- Covers a service opening in the side of a robot's elbow casting, and lets one cable out through it.
- The opening is round, 76 mm across; take its centre as datum.
- M5 threads in the flat face round it, at (±44, ±44), 10 deep.
- A 10 mm signal cable comes out at the centre, in a bought grommet that snaps into a 16 mm hole in 2 mm sheet. The cable's plug is 23 mm across.
- No load but the cable's tug.
- Paper dust outside; the room behind is dry and holds only the cable.
- Removed now and then to reach the cable.
- 60 a year.

With no load and a flat face to lie on, this needs no more than a plate. It is 2 mm DC01, laser-cut and powder-coated, without a bend; the grommet settles the thickness.

A square of 112 mm puts the screw holes 12 mm from each edge and covers the round opening by 18 mm at its narrowest. That overlap keeps most dust out of a dry room, so I leave out a gasket. The corners are rounded to 12 mm, concentric with the 5.5 mm screw holes, so nothing sharp meets a hand or a cable.

The 16 mm hole in the middle takes the grommet. A plug can't pass through it, so the cable is threaded before its plug goes on, and the hatch then stays on the cable.

The model, in FreeCAD:

```python
"""Elbow hatch."""

import FreeCAD as App
import Part
from FreeCAD import Vector

M5_CLEAR = 5.5


def corners_of(x, y):
    return [Vector(i * x / 2, j * y / 2, 0) for i in (-1, 1) for j in (-1, 1)]


HATCH = (112, 112, 2)
HATCH_BOLTS = corners_of(88, 88)
LEAD_D = 10
GROMMET = 6

hatch = Part.makeBox(*HATCH, Vector(-HATCH[0] / 2, -HATCH[1] / 2, 0))
corners = [e for e in hatch.Edges if abs(e.Length - HATCH[2]) < 1e-6]
hatch = hatch.makeFillet(12, corners)

holes = [Part.makeCylinder((LEAD_D + GROMMET) / 2, HATCH[2] + 2, Vector(0, 0, -1))]
for point in HATCH_BOLTS:
    holes.append(Part.makeCylinder(M5_CLEAR / 2, HATCH[2] + 2, point - Vector(0, 0, 1)))

result = hatch.cut(holes)
Part.show(result)
```
